In each pole of a 63 A breaker, one conductor leads from the cable clamp to the trip coil. Heights are from the contact line, sideways from the pole's centre.

- Clamp: an M6 screw at 43 mm presses on the front face with about 2.9 kN, and the cable is drawn against the back face. The cage around it has an opening 10.2 mm wide, from 38.2 to 47.8 mm.
- Coil: a 3.2 mm copper wire, lying crosswise on the front face at 27.2 mm, from 2 to 8 mm to the right; to be welded.
- Base: a slot 11 mm wide leads from the clamp to the chamber. A crosswise groove in it, 14.4 mm wide, from 32.5 to 35.3 mm, can take cable forces up to 200 N.
- Chamber: 23 mm wide below 30 mm. Two chute walls, 9.5 to 11 mm from the centre, must be kept from lifting.
- Current density: 4 A/mm² at most.
- 300,000 a year.

Everything touches two parallel faces, so the strap stays flat: a blank of 2 mm ETP copper with no bends. At 9.6 mm wide it passes the 10.2 mm cage and carries 63 / 19.2 = 3.3 A/mm².

The end runs on to 48.5 mm, past the cage, so the 6 mm screw bears on full metal. Two ears make the strap 14 mm wide in the base's groove. Each stands out 2.2 mm, of which 1.5 mm reaches past the side of the 11 mm slot and bears on the base, so a 200 N pull gives 200 / (2 × 1.5 × 2) = 33 MPa on the ears' edges, and the coil's weld is spared.

At the inner end the strap widens to 22 mm. This crosspiece offers the coil's leg its full 6 mm for welding and lies over both chute walls. The clamping faces are plain, which keeps the tool simple but gives the cable less bite than ribs.

The model, in CadQuery:

```python
"""Line strap, drawn lying on its back: x sideways from the pole's centre, y up from the contact line, z forward from the case's back."""

import cadquery as cq

STRAP_W = 9.6
STRAP_T = 2
STRAP_Z = 33
STRAP_END = 48.5
EAR_W, EAR_Y = 14, (32.5, 35.3)  # wedged in a groove of the base, they take the cable's push and pull
STRAP_BACK = STRAP_Z - STRAP_T / 2
PLATE_W = 19
CHEEK_T = 1.5
WING_W = PLATE_W + 2 * CHEEK_T
LINE_WING = (25.6, 28.8)


def mirrored(half):
    return half + [(-x, y) for x, y in reversed(half)]


STRAP_EDGE = [(STRAP_W / 2, EAR_Y[0]), *[(EAR_W / 2, y) for y in EAR_Y], (STRAP_W / 2, EAR_Y[1]), (STRAP_W / 2, STRAP_END)]
LINE_STRAP = mirrored([*[(WING_W / 2, y) for y in LINE_WING], (STRAP_W / 2, LINE_WING[1]), *STRAP_EDGE])

strap = cq.Workplane("XY").workplane(offset=STRAP_BACK).polyline(LINE_STRAP).close().extrude(STRAP_T)

result = strap
```
